Servo drives and air filters stand behind the front of a machine's stand, and this cover closes it, comes off for service, and must hang by itself once its screws are out. From the stand's middle, the floor and the front faces of the legs: magnets 25 across and 16 long stand on the legs at ±825, 508 high; the lower rail, between the legs' inner sides at ±715, has M5 threads in its underside, 100 high, at 0 and ±560, 50 behind the faces; the side panels' outer faces are at ±953 and begin 5 behind the faces; and air springs overhang from 528 up. The drives run on 230 V, so a wire from the stand earths the panel at an M5 stud on its inside, 640 to the left of the middle seen from the front, and 380 high. It carries only itself, in an ISO class 5 room, for twelve machines a year.

Folded edges do nearly all the work here. The sheet is 2 mm DC01, laser cut, folded and powder coated, 1906 mm wide and 427 mm high. With 0.97 m² at 15.7 kg/m² it weighs 15 kg, which one person can lift off.

The top edge is turned back 15 mm and passes 2.5 mm above the magnets. Without its screws the panel settles onto them and hangs there, held against tipping by their pull. Its top is at 525 mm, which leaves 3 mm under the air springs.

The ends are turned back 15 mm as well. They stiffen the sheet and close the corners to an 8 mm gap beside the side panels.

At the bottom a flange 85 mm deep reaches under the rail to the three screws, so no screw shows in front. It is 1400 mm long and clears each leg by 15 mm.

The earth stud, M5 x 12, is a bought part and not drawn here. It must be welded to the inside before coating, and its thread and the seat of the wire's lug are masked so that they stay bare.

The part in FreeCAD (millimetres):

```python
"""Front panel. The origin is the middle of its outer face, 311.5 over the floor and 18 in front of the legs' faces;
y points up the stand and z into it."""

import math
import FreeCAD as App
import Part
from FreeCAD import Vector

LEG_X = 825
LEG_Y = 505
LEG = 220
FOOT = 250
FRAME_Z = (100, 526)
TUBE_Y = LEG_Y + 40
CATCH_H = 16
SHEET = 2
PANEL_RETURN = 15
PANEL_FLANGE = 85
PANEL_X, PANEL_Y = (leg + LEG / 2 + CATCH_H + SHEET for leg in (LEG_X, LEG_Y))
PANEL_Z = (FRAME_Z[0] - SHEET, FRAME_Z[1] - 1)
METRIC = {3: (0.5, 3.4, 5.5, 6.5, 2.5), 4: (0.7, 4.5, 7, 8, 3), 5: (0.8, 5.5, 8.5, 10, 4), 6: (1, 6.6, 10, 11, 5),
          8: (1.25, 9, 13, 15, 6), 10: (1.5, 11, 16, 18, 8), 12: (1.75, 13.5, 18, 20, 10), 16: (2, 18, 24, 28, 14), 30: (3.5, 33, 45, 48, 22)}


def mid(pair):
    return (pair[0] + pair[1]) / 2


def span(pair):
    return pair[1] - pair[0]


def about(size, middle=0):
    return middle - size / 2, middle + size / 2


def row(count, pitch, middle=0):
    return [middle + (k - (count - 1) / 2) * pitch for k in range(count)]


def block(x, y, z):
    return Part.makeBox(span(x), span(y), span(z), Vector(x[0], y[0], z[0]))


def fold(edge, turn, length, leg, t=SHEET):
    """A flange folded toward +z at an edge of a sheet that lies on z = 0; the inner radius is one thickness.
    It faces +y, turned about z by turn degrees."""
    def point(y, z):
        return Vector(-length / 2, y, z)

    def bend(r):
        c = r * math.sqrt(0.5)
        return Part.Arc(point(-2 * t, 2 * t - r), point(-2 * t + c, 2 * t - c), point(-2 * t + r, 2 * t)).toShape()

    section = Part.Wire([
        bend(2 * t),
        Part.makeLine(point(0, 2 * t), point(0, leg)),
        Part.makeLine(point(0, leg), point(-t, leg)),
        Part.makeLine(point(-t, leg), point(-t, 2 * t)),
        bend(t),
        Part.makeLine(point(-2 * t, t), point(-2 * t, 0)),
    ])
    flange = Part.Face(section).extrude(Vector(length, 0, 0))
    flange.Placement = App.Placement(Vector(*edge, 0), App.Rotation(Vector(0, 0, 1), turn))
    return flange


LONG_PANEL_SCREWS = [Vector(x, TUBE_Y + 20, FRAME_Z[0]) for x in row(3, 560)]


def panel(width, between):
    """Face down: returns at both ends and on top, and between the legs a flange that is screwed under the lower rail."""
    height = span(PANEL_Z)
    sheet = block(about(width - 4 * SHEET), (-height / 2, height / 2 - 2 * SHEET), (0, SHEET))
    pockets = [block(about(between), about(4 * SHEET, -height / 2), (0, SHEET))]
    folds = []
    for s in (-1, 1):
        pockets.append(block(about(2 * SHEET, s * (between / 2 + SHEET)), about(6 * SHEET, -height / 2), (0, SHEET)))  # bend relief
        folds.append(fold((s * width / 2, -1.5 * SHEET), -90 * s, height - 3 * SHEET, PANEL_RETURN))
    folds.append(fold((0, height / 2), 0, width - 6 * SHEET, PANEL_RETURN))
    folds.append(fold((0, -height / 2), 180, between, PANEL_FLANGE))
    return sheet.cut(pockets).multiFuse(folds).removeSplitter()


# The holes in the piece under the heads
holes = [
    Part.makeCylinder(METRIC[5][1] / 2, SHEET,
                      Vector(p.x, p.z - SHEET - mid(PANEL_Z), PANEL_Y - p.y), Vector(0, 1, 0))
    for p in LONG_PANEL_SCREWS
]

result = panel(2 * PANEL_X, 2 * LEG_X - FOOT).cut(holes)
Part.show(result)
```
